Between the deck, bowl and lid of a centrifuge there is a ring-shaped gap that needs one seal, 1,000 a year. Heights count from the deck's top face, radii from the rotor's axis.

The deck is 2 mm painted sheet with a 416 mm round opening. The bowl below is 404 mm across inside; its edge lies at -4 mm, give or take a little. The closed lid's flat underside is at +8 mm, and a dish hangs below it inside 184 mm radius. One hand must shut the lid with 80 N at most, so the seal may take only a small part of that.

Spills on the rim must run into the bowl or stay on the deck, never between them. Staff wipe with 70% ethanol.

The rotor blows air, which must leave over the deck at the rear, between hinges 360 mm apart. Fresh air enters the lid's underside there, from 25 to 145 mm right of the centreline, seen from the front.

One moulded ring can button into the deck, reach into the bowl and touch the lid. EPDM stands ethanol and stays elastic.

A groove 1.6 mm high squeezes the 2 mm sheet, and a barb below reaches 2 mm past the opening's edge. From there a skirt hangs 9 mm into the bowl. It is 0.5 mm larger in radius than the bowl, so it seals on the wall and the bowl's exact height does not matter.

Towards the lid stands a slanting lip, about 11 mm long and under 1 mm thick. Its tip is 1.5 mm higher than the closed lid, which bends it down. Bending so thin a lip takes much less force than squeezing a solid bead.

At the rear the ring's top is cut away to 3 mm above the deck, which leaves a slit 5 mm high for the air. It runs from the centreline 160 mm to the left, away from the lid's intake, so less warm air is drawn in again. The 3 mm left standing holds back spills.

The part in FreeCAD (millimetres):

```python
"""Rim seal. Buttoned into the deck, with a skirt that hangs inside the bowl at any height of it. The lid bends its lip down.
The deck's top face is at z = 273. The rear is +x; the left, seen from the front, is +y."""

import FreeCAD as App
import Part
from FreeCAD import Vector
import math

REAR = 265
DECK = 273
SHEET = 2
LID_UNDER = 281
BOWL_R = 202
DECK_HOLE = 208
SEAL_SEAT, AIR_SLIT = DECK - 0.6, (160, 5)


def outline(*corners):
    """A face in the XZ plane through corners (x, z) or (x, z, radius)."""
    points = [Vector(c[0], 0, c[1]) for c in corners]
    bends = []
    for i, corner in enumerate(corners):
        p = points[i]
        if len(corner) == 2:
            bends.append((p,))
            continue
        radius = corner[2]
        before = (points[i - 1] - p).normalize()
        after = (points[(i + 1) % len(points)] - p).normalize()
        half = before.getAngle(after) / 2
        inward = (before + after).normalize()
        start = p + before * (radius / math.tan(half))
        middle = p + inward * (radius / math.sin(half) - radius)
        end = p + after * (radius / math.tan(half))
        bends.append((start, middle, end))
    edges = []
    for i, bend in enumerate(bends):
        edges.append(Part.LineSegment(bends[i - 1][-1], bend[0]).toShape())
        if len(bend) == 3:
            edges.append(Part.Arc(*bend).toShape())
    return Part.Face(Part.Wire(edges))


def turned(*corners):
    """A body of revolution through corners (r, z) or (r, z, radius)."""
    return outline(*corners).revolve(Vector(0, 0, 0), Vector(0, 0, 1), 360)


def seal_ring():
    grip, hole, under, top, tip, lip = BOWL_R + 0.5, DECK_HOLE, DECK - SHEET, LID_UNDER - 2.5, LID_UNDER + 1.5, BOWL_R - 2.4
    return turned((BOWL_R - 2.2, 260), (grip - 1, 260), (grip, 262), (grip, SEAL_SEAT), (hole - 3.5, SEAL_SEAT), (hole - 3.3, under - 4), (hole - 1, under - 4),
                  (hole + 2, under), (hole, under), (hole, SEAL_SEAT), (hole + 7, SEAL_SEAT), (hole + 6, top, 3),
                  (lip + 2.4, top), (lip - 7.6, tip), (lip - 8, tip - 0.7), (lip, top))


# the chamber's air leaves over the deck, between the hinges
air_slit = Part.makeBox(REAR, AIR_SLIT[0], 10, Vector(0, 0, LID_UNDER - AIR_SLIT[1]))

result = seal_ring().cut(air_slit)
Part.show(result)
```
